- Yearly need: 100.
- Purpose: join both panels of a survey drone's V-tail to the hull; it must be removable.
- Datum: x aft from the nose, y right, z up from the ground.
- Hull notch: x 1077.7 to 1312.3, floor z 291 from x 1146 to 1281, open at the crown, which lies at about z 300 at the front, 311 at x 1200 and 296 at the rear. The outside should run on smoothly.
- Floor: M4 thread at x 1160, y 0; a slot 16.2 x 8.2 mm at x 1251 leads down. An M4 screw crosses it from the left at z 228.
- Panels: 14.5° up, 4° nose down about (1200, 306). Roots lie 42 mm out along the panel, chord 1116 to 1304.
- Panel joints: an 8 mm carbon tube at x 1240, and a socket 14.2 x 6.7 x 20 mm at x 1165 with a 2.9 mm tapping screw from below, 12 mm out from the root.
- Wiring: a 22 x 10 mm plug at x 1205, with leads into both panels through a 30 x 9 mm oval hole at x 1208 in each root.
- Load: 23 N and 4.3 N m at each root.

Bending from one panel has to cross to the other without loading the thin hull. The two tubes enter a solid block 22 mm long, which is about 12 mm deep at the centre plane. The 23 N at the root acts 42 mm further out, so the moment there is 4.3 + 23 x 0.042 = 5.3 N m. Over 22 x 12.2²/6 = 546 mm³ this gives about 9.7 MPa, low for PA12.

The rest is hollow, with walls of 1 to 1.2 mm that continue the hull's crown and the tail's section. This closed, angled shape is sintered in one piece. Openings in its floor let the powder out.

At each root a tang of 14 x 6.5 mm, 20 mm long, enters the panel ahead of its tube. It stops the panel turning and takes the screw that retains it.

One M4 screw holds the front down. Behind it a 16 x 8 mm tongue reaches deep into the hull, where the cross screw enters its insert. A pocket holds the plug, so the wiring joins as the tail is lowered.

The part in FreeCAD (millimetres):

```python
"""Tail carrier. The middle of the V, grown out of the hull's crown."""

import math
import FreeCAD as App
import Part
from FreeCAD import Vector

HULL_WALL = 1.2
FLAP_WALL = 0.8
RIB = 1.2
END_RIB = 2
BOND = 0.1
DRAFT = math.tan(math.radians(1.5))  # of the hull's halves, which part on the centre plane
HULL = ((0, 9, 213, 231, 2), (15, 22, 202, 251, 2), (50, 45, 182, 281, 2.1), (110, 69, 156, 310, 2.2), (200, 92, 132, 338, 2.4), (320, 106, 120, 355, 2.5), (450, 108, 119, 357, 2.55),
        (600, 100, 125, 346, 2.65), (750, 85, 138, 321, 2.7), (900, 66, 158, 296, 2.7), (1000, 55, 170, 292, 2.7), (1100, 48, 181, 302, 2.7), (1200, 44, 190, 311, 2.8), (1280, 40, 198, 306, 2.6), (1355, 35, 205, 275, 2))
TAIL_FOIL = (0.1, 0, 0)
EDGE = 1
TAIL_X, TAIL_Z, DIHEDRAL, TAIL_SETTING, TAIL = 1200, 306, 14.5, -4, ((0, 1101, 1300), (410, 1246, 1343))
TAIL_ROOT = 42
TAIL_SPAR = (1240, 8, 6, 260)
TAIL_TANG = (1165, 14, 6.5, 20)
TAIL_BLOCK = 22  # carries the spars' bending across the carrier
KEEL_Z, KEEL_SCREW, TAIL_PLUG_X = 291, (1160, 303), 1205
TAIL_NOTCH, NOTCH_CORNER = ((1078, KEEL_Z), (1312, KEEL_Z), (1312, 340), (1078, 340)), 5.5  # the carrier's outline in side view, flush with the hull; the notch in the hull's skin is 0.3 larger all round
CROSS_SCREW, KEEL_TONGUE = (1251, 32, 228), (16, 8)
X, Y, Z = Vector(1, 0, 0), Vector(0, 1, 0), Vector(0, 0, 1)


def slab(x0, x1, y0, y1, z0, z1):
    return Part.makeBox(x1 - x0, y1 - y0, z1 - z0, Vector(x0, y0, z0))


def rod(at, way, d, start, end):
    """A cylinder on the line through at, from start to end along way."""
    return Part.makeCylinder(d / 2, end - start, Vector(at) + way * start, way)


def rounded(box, way, radius):
    """The box with its edges along way rounded."""
    return box.makeFillet(radius, [e for e in box.Edges if abs(e.tangentAt(e.FirstParameter).dot(way)) > 0.99])


def pad(x0, x1, y0, y1, z0, z1, radius):
    """An upright prism with round corners."""
    return rounded(slab(x0, x1, y0, y1, z0, z1), Z, radius)


def row_at(rows, x):
    """The sizes at x, on curves that pass through the rows and never overshoot them."""
    run = lambda v: math.sqrt(v - rows[0][0] + 3)
    steps = [run(b[0]) - run(a[0]) for a, b in zip(rows, rows[1:])]
    rates = [[(v - u) / h for u, v in zip(a[1:], b[1:])] for a, b, h in zip(rows, rows[1:], steps)]
    slopes = [rates[0], *([2 * p * q / (p + q) if p * q > 0 else 0 for p, q in zip(a, b)] for a, b in zip(rates, rates[1:])), rates[-1]]
    k = min(max(sum(r[0] <= x for r in rows) - 1, 0), len(steps) - 1)
    h, t = steps[k], (run(x) - run(rows[k][0])) / steps[k]
    return [(1 + 2 * t) * (1 - t) ** 2 * a + t * (1 - t) ** 2 * h * p + t * t * (3 - 2 * t) * b + t * t * (t - 1) * h * q for a, b, p, q in zip(rows[k][1:], rows[k + 1][1:], slopes[k], slopes[k + 1])]


def sizes_at(rows, x, inset=0):
    """Half width, underside, top, fullness and widest line of the section at x, inset from its outside."""
    here, ahead = row_at(rows, x), row_at(rows, x + 1)
    half, low, high = (here[i] + way * inset * math.hypot(1, ahead[i] - here[i]) for i, way in enumerate((-1, 1, -1)))
    squarer = inset / (half + (high - low) / 2) * 2 * (1 - 2 ** (1 / here[3] - 0.5)) / math.log(2)  # keeps a formed wall even round the corners
    return half, low, high, 1 / (1 / here[3] - squarer), (low + high) / 2


def girth(rows, x, inset=0, count=24):
    """Points round the section at x, from the right side over the top and back to the first."""
    (half, low, high, n, mid), points = sizes_at(rows, x, inset), []
    for k in range(count + 1):
        c, s = math.cos(2 * math.pi * k / count), math.sin(2 * math.pi * k / count)
        r = (abs(c) ** n + abs(s) ** n) ** (-1 / n)
        lean = DRAFT * half * r * abs(c)
        points.append(Vector(x, half * r * c, mid + ((high - mid if s > 0 else mid - low) - lean) * r * s))
    return points


def spline(points, start, end):
    """A cubic through points one unit of parameter apart, with the slopes start and end at its ends."""
    last = len(points) - 1
    slopes = [start, *((b - a) * 0.5 for a, b in zip(points, points[2:])), end]
    for _ in range(40):  # settles the slopes at which the curvature is continuous
        for k in range(1, last):
            slopes[k] = ((points[k + 1] - points[k - 1]) * 3 - slopes[k - 1] - slopes[k + 1]) * 0.25
    poles = [points[0], points[0] + start * (1 / 3)]
    poles += [points[k] * 2 - points[k + 1] + (slopes[k] * 2 + slopes[k + 1]) * (1 / 3) for k in range(1, last)]
    poles += [points[-1] - end * (1 / 3), points[-1]]
    curve = Part.BSplineCurve()
    curve.buildFromPolesMultsKnots(poles, [4] + [1] * (last - 1) + [4], [float(k) for k in range(last + 1)], False, 3)
    return curve.toShape()


def section(rows, x, inset=0):
    points = girth(rows, x, inset)
    return Part.Wire([spline(p, Z * (p[1].z - p[0].z), Z * (p[-1].z - p[-2].z)) for p in (points[:13], points[12:])])


def stations(rows, x0, x1):
    """The sections crowd toward the nose."""
    a, b = (math.sqrt(x - rows[0][0] + 3) for x in (x0, x1))
    count = max(round((b - a) * 1.5), round((x1 - x0) / 18), 7)
    return [(a + (b - a) * k / count) ** 2 - 3 + rows[0][0] for k in range(count + 1)]


def body(rows, x0, x1, inset=0):
    """The fuselage from x0 to x1, inset from its outside."""
    return Part.makeLoft([section(rows, x, inset) for x in stations(rows, x0, x1)], True, False, False, 8)


def foil_half(s, chord, shape):
    return 5 * shape[0] * chord * (0.2969 * math.sqrt(s) - 0.126 * s - 0.3516 * s ** 2 + 0.2843 * s ** 3 - 0.1036 * s ** 4) + EDGE / 2 * s


def foil_mean(s, chord, shape):
    return chord * s * (4 * shape[1] * (1 - s) - shape[2])


def foil_point(v, chord, shape, inset=0):
    """Aft and up from the nose; v runs from -1 at the trailing edge below to 1 above."""
    at = lambda v: Vector(chord * v * v, foil_mean(v * v, chord, shape) + math.copysign(foil_half(v * v, chord, shape), v), 0)
    way = (at(v + 0.02) - at(v - 0.02)).normalize()
    return at(v) + Vector(way.y, -way.x, 0) * inset


def foil_reach(chord, shape, inset):
    """The v at which the room inside ends."""
    low, high = 0.35, 1
    for _ in range(24 if inset else 0):
        middle = (low + high) / 2
        low, high = (middle, high) if foil_half(middle, chord, shape) > inset + 0.4 else (low, middle)
    return math.sqrt(high)


def foil(origin, up, lead, trail, shape, inset=0):
    """A four-digit aerofoil through origin, with its thickness along up; with inset, the room inside it."""
    reach = foil_reach(trail - lead, shape, inset)
    points = [Vector(origin) + X * (lead + p.x) + up * p.y for k in range(-10, 11) for p in [foil_point(reach * k / 10, trail - lead, shape, inset)]]
    curve = Part.BSplineCurve()
    curve.interpolate(Points=points, Parameters=[float(k) for k in range(21)])
    return Part.Wire([curve.toShape(), Part.LineSegment(points[-1], points[0]).toShape()])


def edges_at(plan, y):
    """Leading and trailing edge of a wing or tail at y."""
    f = (y - plan[0][0]) / (plan[1][0] - plan[0][0])
    return [a + f * (b - a) for a, b in zip(plan[0][1:], plan[1][1:])]


def tail_skin(y0, y1, inset=0):
    return Part.makeLoft([foil((0, y, 0), Z, *edges_at(TAIL, y), TAIL_FOIL, inset) for y in (y0, y1)], True, True)


TAIL_PITCH = App.Placement(Vector(TAIL_X, 0, TAIL_Z), App.Rotation(Y, TAIL_SETTING)) * App.Placement(Vector(-TAIL_X, 0, 0), App.Rotation())
TAIL_PLACE = TAIL_PITCH * App.Placement(Vector(0, 0, 0), App.Rotation(X, DIHEDRAL))


def on_tail(shape):
    return shape.transformed(TAIL_PLACE.toMatrix())


def both_sides(tools):
    return [*tools, *Part.makeCompound(tools).mirror(Vector(0, 0, 0), Y).Solids]


keel_tongue = pad(CROSS_SCREW[0] - KEEL_TONGUE[0] / 2, CROSS_SCREW[0] + KEEL_TONGUE[0] / 2, -KEEL_TONGUE[1] / 2, KEEL_TONGUE[1] / 2, CROSS_SCREW[2] - 8, KEEL_Z + 1, 2)
tail_plug_pocket = slab(TAIL_PLUG_X - 11 - BOND, TAIL_PLUG_X + 11 + BOND, -5 - BOND, 5 + BOND, KEEL_Z - 20, KEEL_Z + 9)
tail_tang = slab(TAIL_TANG[0] - TAIL_TANG[1] / 2, TAIL_TANG[0] + TAIL_TANG[1] / 2, TAIL_ROOT - 1, TAIL_ROOT + TAIL_TANG[3], -TAIL_TANG[2] / 2, TAIL_TANG[2] / 2)
tail_spar = rod((TAIL_SPAR[0], 0, 0), Y, TAIL_SPAR[1] + 2 * BOND, TAIL_SPAR[2], TAIL_SPAR[3])
TAIL_SCREW = (TAIL_TANG[0], TAIL_ROOT + 12, -5.5)
lead_oval = Part.Ellipse(Vector(1208 + 15, TAIL_ROOT - 3, 0), Vector(1208, TAIL_ROOT - 3, -4.5), Vector(1208, TAIL_ROOT - 3, 0))
tail_lead_hole = Part.Face(Part.Wire([lead_oval.toShape()])).extrude(Y * 6)

right, (x0, _), (x1, _), spar_x = slab(1000, 1400, 0, 100, 250, 350), *TAIL_NOTCH[:2], TAIL_SPAR[0]


def crown_cap(inset):
    outline = slab(x0 + inset, x1 - inset, -60, 60, KEEL_Z + inset, TAIL_NOTCH[2][1] - inset)
    return body(HULL, x0 - 8, x1 + 8, inset).common(rounded(outline, Y, NOTCH_CORNER - inset))


half_room = tail_skin(-12, TAIL_ROOT - END_RIB, FLAP_WALL + 0.2)
half_room = half_room.cut([slab(TAIL_TANG[0] - half, TAIL_TANG[0] + half, y, TAIL_ROOT, -20, 20) for half, y in ((RIB, -20), (TAIL_TANG[1] / 2 + 1, TAIL_ROOT - 7))])

room = crown_cap(HULL_WALL).multiFuse(both_sides([on_tail(half_room).common(right)])).removeSplitter()
room = room.cut([slab(spar_x - TAIL_BLOCK / 2, spar_x + TAIL_BLOCK / 2, -50, 50, TAIL_Z - 3, 340), slab(spar_x - RIB, spar_x + RIB, -50, 50, 280, 340), slab(spar_x, CROSS_SCREW[0] + 10, -7, 7, 280, 340)])
room = room.cut([rod((KEEL_SCREW[0], 0, 0), Z, 11, 280, 330), slab(TAIL_PLUG_X - 13, TAIL_PLUG_X + 13, -7, 7, KEEL_Z, KEEL_Z + 8)])

skins = both_sides([on_tail(tail_skin(-13, TAIL_ROOT)).common(right)])
carrier = skins[0].fuse(skins[1]).removeSplitter()
carrier = carrier.multiFuse([crown_cap(0), keel_tongue, *both_sides([on_tail(tail_tang)])]).removeSplitter()
carrier = carrier.cut(room)
carrier = carrier.cut(both_sides([on_tail(tool) for tool in (tail_spar, tail_lead_hole, rod(TAIL_SCREW, Z, 2.3, 0, 12), rod((spar_x + 32, TAIL_ROOT, 0), Y, 4, -5, 1))]))
carrier = carrier.cut([pad(a, b, -half, half, KEEL_Z - 1, KEEL_Z + 1.6, 6) for a, b, half in ((x0 + 14, KEEL_SCREW[0] - 16, 14), (x1 - 44, x1 - 18, 10))])  # powder ways
carrier = carrier.cut([tail_plug_pocket, rod((CROSS_SCREW[0], 0, CROSS_SCREW[2]), Y, 5, -9, 9), *(rod((KEEL_SCREW[0], 0, 0), Z, d, z, 330) for d, z in ((4.4, 280), (8, KEEL_SCREW[1])))])

result = carrier.removeSplitter()
Part.show(result)
```
